We need the upright for the walkway-side hanger of a belt idler. Two stand in each hanger, the second turned half round, and they should be one part. 400 a year.

Heights are from the foot; widths from the hanger's mid-plane.
- Top plate's underside: 475 up.
- A 172 mm bridge joins the two feet across the mid-plane. Keep that 172 clear all the way up.
- The beam's end plate bears on a vertical face 50.8 mm inboard of the upright's centreline. Its M10 bolts, with 25 mm washers, sit 117 out in pairs 96 apart. The pair's centre moves from 71 to 129 up.
- Two M8 stop bolts pass through on the centreline, pointing at the mid-plane, 424 and 356 up. They must also fit one 68 mm step lower.

Loads: 600 N down, 2.2 kN pull on the upper M10, 330 N along the stop bolts. Outdoors, wet. Stay within 150 of the mid-plane.

A stock channel gives all three faces at once: a web for the stop bolts, a flange for the end plate, and an open side for the nuts. I saw 101.6 × 50.8 × 5 S235 to 475 mm and set the web's back 86 mm from the mid-plane.

The M10 bolts then run 31 mm from that back, in milled slots 13 mm wide with round ends. The slots start 18 mm up, where the lower bolt stops at its lowest setting. They run on to 290. Both flanges are slotted, because turning the leg half round swaps them.

The washer's edge clears the 8 mm root radius by 5 mm. The upper bolt bends the flange with 2,200 N × 18 mm = 40 N m. Spread over about 60 mm, that is 160 N/mm² against a yield of 235, so I want it load-tested.

Three 10 mm holes in the web, at 424, 356 and 288, give the stop its two positions.

The part in CadQuery (millimetres):

```python
"""Stop leg, foot at Z = 0. Y = 0 is the web's back, 86 mm from the hanger's mid-plane, and Y points away from that plane."""

import cadquery as cq

LEG_W, LEG_FLANGE, LEG_WALL, LEG_ROOT_R, LEG_H = 101.6, 50.8, 5, 8, 475  # stock channel with rounded roots
LEG_GAP = 172  # between the webs
SLOT_W, SLOT_Y, SLOT_LOW, SLOT_HIGH = 13, 117, 18, 290
STOP_HOLE_D, STOP_HOLE_Z, STOP_PITCH = 10, 424, 68


def make_leg():
    inside = (
        cq.Workplane("XY", origin=(0, LEG_WALL, 0))
        .box(LEG_W - 2 * LEG_WALL, LEG_FLANGE, LEG_H, centered=(True, False, False))
        .edges("|Z and <Y")
        .fillet(LEG_ROOT_R)
    )
    slot = (
        cq.Workplane("YZ")
        .center(SLOT_Y - LEG_GAP / 2, (SLOT_LOW + SLOT_HIGH) / 2)
        .slot2D(SLOT_HIGH - SLOT_LOW, SLOT_W, 90)
        .extrude(LEG_W, both=True)
    )
    return (
        cq.Workplane("XY")
        .box(LEG_W, LEG_FLANGE, LEG_H, centered=(True, False, False))
        .cut(inside)
        .cut(slot)
    )


STOP_HOLES = [STOP_HOLE_Z - i * STOP_PITCH for i in range(3)]

stop_holes = (
    cq.Workplane("XZ")
    .pushPoints([(0, z) for z in STOP_HOLES])
    .circle(STOP_HOLE_D / 2)
    .extrude(-LEG_WALL)
)

result = make_leg().cut(stop_holes)
```
